We need the side lever of a driving bit, one design for left and right, 3,000 a year.

It swivels in a 19 mm ball head on the bar. The head is 14.5 mm high, with an upright 8.2 mm bore countersunk 60° to 9.2 mm at both mouths. The bore's centre is the datum. The head is open outward, 11 mm wide, until the lever is in; a plug then closes it. The bores are 130.2 mm apart, and the levers must stand 120.7 mm apart at the lips. The 12 mm bar leaves the head at a 10° slope; allow 50° of swing either way from square.

The top takes a 12 mm bridle strap and a curb hook of 4 mm wire. Below, a 19 × 3 mm rein needs a direct pull and several lever ratios, from under 0.8 to about 2. A hard check is 150 N in the rein. Height at most 160 mm. Chewed, wet, lead-free.

Because the head opens sideways, the lever can be one solid piece, investment cast in phosphor bronze. An 8 mm journal joins post and shank. The post is 9.5 mm thick, which sets the mouth width, and its cone seats in the upper countersink.

With the eye's centre 39 mm up and slots 24, 51 and 78 mm down, the ratios are 0.62, 1.31 and 2.0 in a height of 143 mm.

At the last slot the moment is 150 × 78 = 11,700 Nmm, or 233 MPa on the journal alone, against a yield of about 150. So the ring for the direct pull also bridges the journal, from post to shank, and thickens toward its roots. It clears the bar through 61° and 81° of swing.

The slots are 21 × 4.5 mm. The shank tapers from 12 × 8.7 to 9 × 5.4 mm as the moment falls. Everything opens along one die pull, and the shape is symmetrical, so it fits either side.

CAD program (FreeCAD, mm):

```python
"""Cheek."""

import math

import FreeCAD as App
import Part
from FreeCAD import Vector

HEAD_H = 14.5
BORE_D = 8.2
SINK_D, SINK_ANGLE = 9.2, 60  # both mouths of a bore clear the journal's roots, and the post's cone seats in the upper one
SINK_SLOPE = math.tan(math.radians(SINK_ANGLE / 2))
GAP = HEAD_H + 0.8
JOURNAL_D, POST_ROOT, SHANK_ROOT = BORE_D - 0.2, 0.8, 1.5  # radii at the journal's two ends
POST_D, POST_EDGE, POST_TOP, NECK_D, NECK_TOP = 9.5, 0.5, 22, 6, 30
RING_R, RING_Y, RING_D = 25, -2.5, 4.2
RING_TOP_D, RING_FOOT_D = 5.7, 4.7  # on the axis; one even swell toward each root
EYE_Y, EYE_RX, EYE_RY, EYE_ARC = 39, 9.2, 6.2, 220
EYE_D, EYE_ROOT_D, EYE_ROOT = 4, 8.4, 28
SHANK_END, SHANK_W, TIP_W = -96, 12, 9
SHANK_T, TIP_T = 8.7, 5.4
SHANK_EDGE, TIP_EDGE, SHOULDER_EDGE, SLOT_EDGE, RING_BLEND, NECK_BLEND = 3, 2.5, 1.7, 0.7, 4, 4
SLOTS, SLOT_L, SLOT_W, SLOT_Y, SLOT_PITCH = 3, 21, 4.5, -24, 27  # for 19 mm reins


def across(path, u, d):
    """Circle of diameter d square to the path, at the fraction u of its length."""
    first, last = path.ParameterRange
    t = path.Curve.parameterAtDistance(u * path.Curve.length(first, last), first)
    circle = Part.Wire([Part.makeCircle(d / 2)])
    circle.Placement = App.Placement(
        path.valueAt(t),
        App.Rotation(Vector(0, 0, 1), Vector(), path.tangentAt(t), "ZXY"),
    )
    return circle


def new_edges(body, *parts):
    """Selects the body's edges that run along no edge of the parts it was made from."""
    old = Part.makeCompound([e for part in parts for e in part.Edges])

    def apart(edge, u):
        first, last = edge.ParameterRange
        point = edge.valueAt(first + u * (last - first))
        return Part.Vertex(point).distToShape(old)[0] > 0.001

    return [e for e in body.Edges if apart(e, 0.4) and apart(e, 0.6)]


def join(body, feature, radius):
    """Fuses a feature to the body and fillets the edges where they meet."""
    joined = body.fuse(feature)
    return joined.makeFillet(radius, new_edges(joined, body, feature))


def eye(sections=12):
    """Takes the bridle's cheek strap and the curb hook; its fork thickens into the neck."""
    bow = Part.ArcOfEllipse(
        Part.Ellipse(Vector(0, EYE_Y, 0), EYE_RX, EYE_RY),
        math.radians(90 - EYE_ARC / 2),
        math.radians(90 + EYE_ARC / 2),
    ).toShape()
    start, end = bow.ParameterRange
    curve = Part.BSplineCurve()
    curve.interpolate(
        Points=[bow.valueAt(end), Vector(0, EYE_ROOT, 0), bow.valueAt(start)],
        InitialTangent=bow.tangentAt(end),
        FinalTangent=bow.tangentAt(start),
    )
    fork = curve.toShape()
    wires = [
        across(fork, k / sections, EYE_D + (EYE_ROOT_D - EYE_D) * math.sin(math.pi * k / sections) ** 3)
        for k in range(sections + 1)
    ]
    root = Part.makeLoft(wires, True, False, False, 8)
    return root.fuse(Part.Wire([bow]).makePipeShell([across(fork, 1, EYE_D)], True, False))


def ring(sections=12):
    """Shares the lever's moment with the journal, and thickens toward its roots, where it bends most."""
    half = Part.Arc(
        Vector(0, RING_Y - RING_R, 0), Vector(RING_R, RING_Y, 0), Vector(0, RING_Y + RING_R, 0)
    ).toShape()
    wires = []
    for k in range(sections + 1):
        height = 2 * k / sections - 1
        d = RING_D + ((RING_TOP_D if height > 0 else RING_FOOT_D) - RING_D) * height ** 2
        wires.append(across(half, k / sections, d))
    side = Part.makeLoft(wires, True, False, False, 8)
    return side.fuse(side.mirror(Vector(0, 0, 0), Vector(1, 0, 0)))


def section(w, t, r, y):
    """Edges of a rectangle with round corners across the shank, from its lower right corner on."""
    corners = []
    for i, j, start in ((1, -1, 270), (1, 1, 0), (-1, 1, 90), (-1, -1, 180)):
        x, z = i * (w / 2 - r), j * (t / 2 - r)
        angles = [math.radians(start + a) for a in (0, 45, 90)]
        points = [Vector(x + r * math.cos(a), y, z + r * math.sin(a)) for a in angles]
        corners.append(Part.Arc(*points).toShape())
    edges = []
    for corner, following in zip(corners, corners[1:] + corners[:1]):
        edges += [corner, Part.makeLine(corner.Vertexes[-1].Point, following.Vertexes[0].Point)]
    return edges


shoulder, tip = GAP / 2, SHANK_END + TIP_W / 2
cone_root, cone_rim = ((shoulder + (d - SINK_D) / 2 / SINK_SLOPE, d / 2) for d in (JOURNAL_D, POST_D))

# Shank, tapered in width and thickness, and round at its tip
shank_section = section(SHANK_W, SHANK_T, SHANK_EDGE, -shoulder)
tip_section = section(TIP_W, TIP_T, TIP_EDGE, tip)
shank = Part.makeLoft([Part.Wire(shank_section), Part.Wire(tip_section)], True)
shank = shank.makeFillet(SHOULDER_EDGE, max(shank.Faces, key=lambda f: f.CenterOfMass.y).Edges)
tip_half = tip_section[:3]  # two corners and the side between them
tip_half += Part.makePolygon([
    tip_half[-1].Vertexes[-1].Point,
    Vector(0, tip, TIP_T / 2),
    Vector(0, tip, -TIP_T / 2),
    tip_half[0].Vertexes[0].Point,
]).Edges
shank_tip = Part.Face(Part.Wire(tip_half)).revolve(Vector(0, tip, 0), Vector(0, 0, -1), 180)
cheek = shank.fuse(shank_tip)

# Journal and post
post_foot = -shoulder - SHOULDER_EDGE
neck_l = NECK_TOP - POST_TOP
neck_angle = math.atan2((POST_D - NECK_D) / 2, neck_l)  # half the arc's angle
neck_r = neck_l / math.sin(2 * neck_angle)
neck = Part.Arc(
    Vector(0, POST_TOP, POST_D / 2),
    Vector(0, POST_TOP + neck_r * math.sin(neck_angle), POST_D / 2 - neck_r * (1 - math.cos(neck_angle))),
    Vector(0, NECK_TOP, NECK_D / 2),
).toShape()
flank = Part.makePolygon([
    Vector(0, post_foot, 0),
    Vector(0, post_foot, JOURNAL_D / 2),
    Vector(0, *cone_root),
    Vector(0, *cone_rim),
    Vector(0, POST_TOP, POST_D / 2),
])
back = Part.makePolygon([
    Vector(0, NECK_TOP, NECK_D / 2),
    Vector(0, NECK_TOP, 0),
    Vector(0, post_foot, 0),
])
post = Part.Face(Part.Wire(flank.Edges + [neck] + back.Edges)).revolve(
    Vector(0, 0, 0), Vector(0, 1, 0), 360
)
for y, radius in ((cone_rim[0], POST_EDGE), (cone_root[0], POST_ROOT)):
    centre = Vector(0, y, 0)
    edge = min(post.Edges, key=lambda e: e.CenterOfMass.distanceToPoint(centre))
    post = post.makeFillet(radius, [edge])
cheek = join(cheek, post, SHANK_ROOT)

# Ring and eye
cheek = join(cheek, ring(), RING_BLEND)
cheek = join(cheek, eye(), NECK_BLEND)

# Rein slots
slot_r, slot_c = SLOT_W / 2, (SLOT_L - SLOT_W) / 2
slot = Part.Face(Part.Wire([
    Part.Arc(Vector(slot_r, slot_c, 0), Vector(0, SLOT_L / 2, 0), Vector(-slot_r, slot_c, 0)).toShape(),
    Part.makeLine(Vector(-slot_r, slot_c, 0), Vector(-slot_r, -slot_c, 0)),
    Part.Arc(Vector(-slot_r, -slot_c, 0), Vector(0, -SLOT_L / 2, 0), Vector(slot_r, -slot_c, 0)).toShape(),
    Part.makeLine(Vector(slot_r, -slot_c, 0), Vector(slot_r, slot_c, 0)),
])).extrude(Vector(0, 0, 2 * SHANK_T))
slots = Part.makeCompound([
    slot.translated(Vector(0, SLOT_Y - k * SLOT_PITCH, -SHANK_T)) for k in range(SLOTS)
])
slotted = cheek.cut(slots)
cheek = slotted.makeFillet(SLOT_EDGE, new_edges(slotted, cheek, slots))

result = cheek
Part.show(result)
```
